Operators load small electronic modules on a loose carrier, set it on the machine's table and lift it off when the joints are soldered. Design that carrier. Each machine gets three, so 1,200 a year.

The modules are 46.5 x 44.5 x 4 mm with square corners. Sixteen or more must fit, with their upper face just proud of the carrier. Joints lie up to 2 mm inside a module's edge, and the tip reaches 79.9 mm across and 163.9 mm lengthwise from the carrier's middle.

On the table the carrier stands between four corner pieces. They leave an opening of 188.4 x 346.4 mm, are 8 mm high, and have inner corners of 4 mm radius. It must drop in easily and always land in the same place. The tip is at 380 °C, and drops of solder fall now and then.

Solder drops would mark most plastics, and a metal carrier would draw heat out of the joints. Phenolic laminate avoids both. It is routed, with pockets and outer edges in one set-up, so each module's place is true to the edges that locate the tray.

The outline is 188 x 346 mm, 0.2 mm clear on each side. Its corners have a 6 mm radius, so they never touch the 4 mm corners of the table's pieces.

Three columns of six give 18 pockets of 47 x 45 mm, 0.25 mm clear round a module. The pitch is 57 mm, which puts the last joint at 2.5 x 57 + 20.5 = 163 mm; at 58 mm it would lie at 165.5, out of reach. Pockets are 3 mm deep, so a module stands 1 mm proud. A cutter leaves round corners, so each pocket has 4.4 mm reliefs there and a square module lies flat.

At 14 mm thick the tray rises 6 mm above the corner pieces, enough for fingers to grip. The upper rim has a 1 mm chamfer.

The part in CadQuery (millimetres):

```python
"""Tray."""

import cadquery as cq

TRAY_SIZE = (188, 346)
TRAY_T = 14
TRAY_R = 6
TRAY_CHAMFER = 1
POCKET, POCKET_DEEP, POCKET_PITCH, POCKET_COUNT, POCKET_EAR = (47, 45), 3, 57, (3, 6), 4.4

tray = (
    cq.Workplane("XY")
    .box(*TRAY_SIZE, TRAY_T, centered=(True, True, False))
    .edges("|Z")
    .fillet(TRAY_R)
    .faces(">Z")
    .edges()
    .chamfer(TRAY_CHAMFER)
)

x, y = POCKET[0] / 2, POCKET[1] / 2
ear = POCKET_EAR / 2

# the cutter runs out at each corner, so that a square part lies flat
pocket = (
    cq.Workplane("XY", origin=(0, 0, TRAY_T - POCKET_DEEP))
    .moveTo(-x, -y)
    .lineTo(-x, y)
    .threePointArc((-x + ear, y + ear), (-x + 2 * ear, y))
    .lineTo(x - 2 * ear, y)
    .threePointArc((x - ear, y + ear), (x, y))
    .lineTo(x, -y)
    .threePointArc((x - ear, -y - ear), (x - 2 * ear, -y))
    .lineTo(-x + 2 * ear, -y)
    .threePointArc((-x + ear, -y - ear), (-x, -y))
    .close()
    .extrude(POCKET_DEEP)
    .val()
)

pockets = (
    cq.Workplane("XY")
    .rarray(POCKET_PITCH, POCKET_PITCH, *POCKET_COUNT)
    .eachpoint(lambda loc: pocket.moved(loc))
)

result = tray.cut(pockets)
```
